Four of these stand between a robot's upper deck and its top plate and carry everything in the column.

Datum: lower end, on the part's axis.
- Deck and top plate are 689 mm apart; each has a hole for one M6 screw on the axis.
- The deck also has a Ø3.2 pin hole at (11.6,11.6), to stop turning.
- Shelf flanges with M6 screws lie against the front or rear face, 15 mm from the axis, at heights 64 and 522.
- Cover brackets with M6 screws lie against an outer side, also 15 mm from the axis, at 196 and 646.
- Those heights must come right without measuring.
- A push on the robot's top gives 290 N of pull at the lower end and 35 N sideways at the upper end.
- 1,200 a year, in air with some disinfectant mist.

The faces 15 mm from the axis suit a stock 30 × 30 slot profile in anodised aluminium. Its slots take nuts on every side, so shelves and brackets need no threads of their own in the wall. I saw it to 689 mm and tap the central port M6, 15 deep, at both ends.

Slot nuts slide, which would mean measuring each height. So 3 mm cross holes are drilled in a jig for pins, 10.6 mm below each screw, and an 18 mm nut simply stands on its pin. All four pieces get the same holes, front to back for the shelves and side to side for the brackets, so there is one part for every corner.

A single end screw can't stop rotation; a pin hole in the lower end does. If that screw alone resists bending, it sees 35 × 689 / 15 + 290 = 1,900 N, about 95 MPa on an M6.

The part in CadQuery (millimetres):

```python
"""Upright."""

import cadquery as cq

COLUMN_TOP = 1002
SHOULDER_SPIGOT = 3
FIXING_ZS = (500, 950)
DECK_T = 6
UPPER_Z = 298
UPPER_TOP = UPPER_Z + DECK_T
THREAD = {4: 11, 6: 15}  # depth of blind threads
PIN_D = 3
PIN_DEPTH = 15
UPRIGHT_PIN = (11.6, 11.6)
PROFILE = 30
SLOT_MOUTH, SLOT_LIP, SLOT_W, SLOT_DEPTH = 8.2, 2.2, 16.5, 9  # 30 x 30 profile, slot 8
TOP_PLATE_Z = COLUMN_TOP - SHOULDER_SPIGOT - DECK_T
SHELF_SCREW_DROP = 24
TANK_SHELF_Z, CUP_SHELF_Z = 392, 850
REST_DROP = 10.6


def pin_hole(place):
    """For a spring pin in the lower end of a post."""
    x, y = place
    return (
        cq.Workplane("XZ")
        .polyline([(0, 0), (PIN_D / 2, 0), (PIN_D / 2, PIN_DEPTH), (0, PIN_DEPTH + 0.3 * PIN_D)])
        .close()
        .revolve(360, (0, 0, 0), (0, 1, 0))
        .translate((x, y, 0))
    )


def profile(length):
    body = cq.Workplane("XY").rect(PROFILE, PROFILE).extrude(length).edges("|Z").fillet(2)
    face, core, lip = PROFILE / 2, PROFILE / 2 - SLOT_DEPTH, PROFILE / 2 - SLOT_LIP
    half = [(face + 1, SLOT_MOUTH / 2), (lip, SLOT_MOUTH / 2), (lip, SLOT_W / 2), (SLOT_W / 2 + 1.6, SLOT_W / 2), (core, core - 1.6)]
    slot = cq.Workplane("XY").polyline(half + [(x, -y) for x, y in half[::-1]]).close().extrude(length)
    for angle in (0, 90, 180, 270):
        body = body.cut(slot.rotate((0, 0, 0), (0, 0, 1), angle))
    return body


UPRIGHT_L = TOP_PLATE_Z - UPPER_TOP
SHELF_RESTS = [z - SHELF_SCREW_DROP - REST_DROP - UPPER_TOP for z in (TANK_SHELF_Z, CUP_SHELF_Z)]
BRACKET_RESTS = [z - REST_DROP - UPPER_TOP for z in FIXING_ZS]

# core bore, threaded M6 at both ends
upright = (
    profile(UPRIGHT_L)
    .faces(">Z").workplane(origin=(0, 0, 0)).cboreHole(5, 6, THREAD[6])
    .faces("<Z").workplane(origin=(0, 0, 0)).hole(6, THREAD[6])
    .cut(pin_hole(UPRIGHT_PIN))
)

# cross holes for the pins under the shelves and brackets
shelf_holes = cq.Workplane("XZ").pushPoints([(0, z) for z in SHELF_RESTS]).circle(PIN_D / 2).extrude(PROFILE, both=True)
bracket_holes = cq.Workplane("YZ").pushPoints([(0, z) for z in BRACKET_RESTS]).circle(PIN_D / 2).extrude(PROFILE, both=True)

result = upright.cut(shelf_holes).cut(bracket_holes)
```
